One rubber piece should give an outdoor keypad its eleven keys and keep rain off the circuit board. Datum: the lid's inner face, at its centre.

The lid with its film is 2.8 mm thick. Its openings are 0.3 mm larger all round than the keys: Ø10 at (0, 46), (-18, 17), (0, 17), (18, 17), (0, 3); a 7 × 10 bar at (-18, 3); a fan (10 wide toward +y and 4 toward -y, 7 high, plus 1 all round) at (18, 3); triangles (in a Ø10 circle, plus 1), pointing away from (0, -29), at (0, -18), (±15, -29), (0, -40).

The board, 54 × 107, lies 8.5 below, with a 4.3 mm high switch under each key. Ø6.2 bosses join lid and board at x ±20, y -42, -11 and 29; Ø5 lamps pass at (±16, 40). Lid posts, Ø10, stand at (±27.5, ±52.5). Gloved fingers press it. 600 a year.

Silicone stays soft in frost and sun, and one moulding can be keys, springs and seal together. The base is a 1 mm web under the lid, thin enough to give under a finger. The keys rise 3.6 mm from it and stand 0.8 mm proud of the film, to be felt through a glove.

Below each key a small plunger ends 0.45 mm above its switch, to keep tolerances from holding a key down. Fourteen Ø3 legs reach the board between the keys and hold the web up, so that a press on one key doesn't drag its neighbours along. Four of them, at (±8, -23) and (±8, -35), stand between the arrows: without them the nearest would be at y -10 and -48, and a press could still drag the next arrow. The top two stand at y 48, 2 mm clear of the rim; at y 50 they would touch it and leave the mould a feather edge there.

Rain that gets past the keys must stop at the web. Its rim, 2 mm wide, is moulded 9.5 mm high for a gap of 8.5, so lid and board squeeze it by 1 mm. It starts flush with the web's top and reaches 9.5 mm down, so the web stays up against the lid. If it stood 1 mm above the web instead, it would take the web's edge down with it, by 8.5/9.5 of that squeeze, or 0.9 mm. That is twice the plungers' gap, and the key at (0, 46), only 0.5 mm from the rim, could come to rest on its switch. The holes for bosses and lamps are 0.3 mm too small and grip them. The corners are cut back on a 6.5 mm radius to clear the posts.

CAD program (build123d, mm):

```python
"""Key mat."""

import math
from build123d import *

DRAFT = 1
KEYPAD = (65, 115, 30, 8, 2.5, 5, 3)
KEY_BOARD, KEY_SCREWS, KEY_LIFT = (54, 107), [(x, y) for x in (-20, 20) for y in (-42, -11, 29)], 8.5
BOSS_D = 6.2
KEY_D = 10
FILM_T = 0.3
ROUND_KEYS = [(0, 46), (-18, 17), (0, 17), (18, 17), (0, 3)]
ARROW_KEYS = [((0, -18), 90), ((-15, -29), 180), ((15, -29), 0), ((0, -40), 270)]
JET_KEY, FOG_KEY, LAMPS = (-18, 3), (18, 3), [(-16, 40), (16, 40)]


def tan(degrees):
    return math.tan(math.radians(degrees))


def cone(d, height, draft=DRAFT):
    """A round body with draft, standing on z = 0; a negative draft widens it."""
    return Solid.make_cone(d / 2, d / 2 - height * tan(draft), height)


def corners(size):
    length, width, radius = size[0], size[1], size[5]
    return [(x * (length / 2 - radius), y * (width / 2 - radius)) for x in (-1, 1) for y in (-1, 1)]


KEY_PLACES = [*ROUND_KEYS, JET_KEY, FOG_KEY, *[at for at, _ in ARROW_KEYS]]
LAMP_D = 5
MAT_T = 1


def key_shapes(grow=0):
    """Five round keys, a bar for jet, a fan for fog and four arrows."""
    with BuildSketch() as cornered:
        with Locations(JET_KEY):
            Rectangle(5, 8)
        with Locations(FOG_KEY):
            Polygon((-5, 3.5), (-2, -3.5), (2, -3.5), (5, 3.5), align=None)
        for at, angle in ARROW_KEYS:
            with Locations(at):
                RegularPolygon(5, 3, rotation=angle)
        offset(amount=1 + grow)
    with BuildSketch() as keys:
        add(cornered.sketch)
        with Locations(*ROUND_KEYS):
            Circle(KEY_D / 2 + grow)
    return keys.sketch


def notched(length, width, notch):
    """A rectangle with its corners cut away round the keypad's screws."""
    with BuildSketch() as outline:
        Rectangle(length, width)
        with Locations(*corners(KEYPAD)):
            Circle(notch, mode=Mode.SUBTRACT)
    return outline.sketch


MAT_LEGS = [*[(x, y) for x in (-9, 9) for y in (-48, -10, 10, 30, 48)], *[(x, y) for x in (-8, 8) for y in (-35, -23)]]  # the last four stand between the arrows
SWITCH_H, SWITCH_GAP, KEY_NOTCH = 4.3, 0.45, 6.5
MAT_GRIP, MAT_RIM, MAT_SQUEEZE = 0.15, 2, 1

with BuildPart() as mat:
    with BuildSketch():
        add(notched(*KEY_BOARD, KEY_NOTCH))
        for places, d in ((KEY_SCREWS, BOSS_D), (LAMPS, LAMP_D)):  # it grips the bosses and lamps, to keep water out
            with Locations(*places):
                Circle(d / 2 - MAT_GRIP, mode=Mode.SUBTRACT)
    extrude(amount=-MAT_T)
    with BuildSketch():  # this rim is squeezed between board and lid; it starts flush with the web's top, so that the web stays up against the lid
        add(notched(*KEY_BOARD, KEY_NOTCH))
        add(notched(KEY_BOARD[0] - 2 * MAT_RIM, KEY_BOARD[1] - 2 * MAT_RIM, KEY_NOTCH + MAT_RIM), mode=Mode.SUBTRACT)
    extrude(amount=-KEY_LIFT - MAT_SQUEEZE)
    extrude(key_shapes(), amount=KEYPAD[4] + FILM_T + 0.8, dir=(0, 0, 1))
    add([Location((x, y, -MAT_T), (180, 0, 0)) * cone(3, KEY_LIFT - MAT_T) for x, y in MAT_LEGS])
    add([Location((x, y, -MAT_T), (180, 0, 0)) * cone(3.5, KEY_LIFT - MAT_T - SWITCH_H - SWITCH_GAP) for x, y in KEY_PLACES])  # each presses its switch

result = mat.part
```
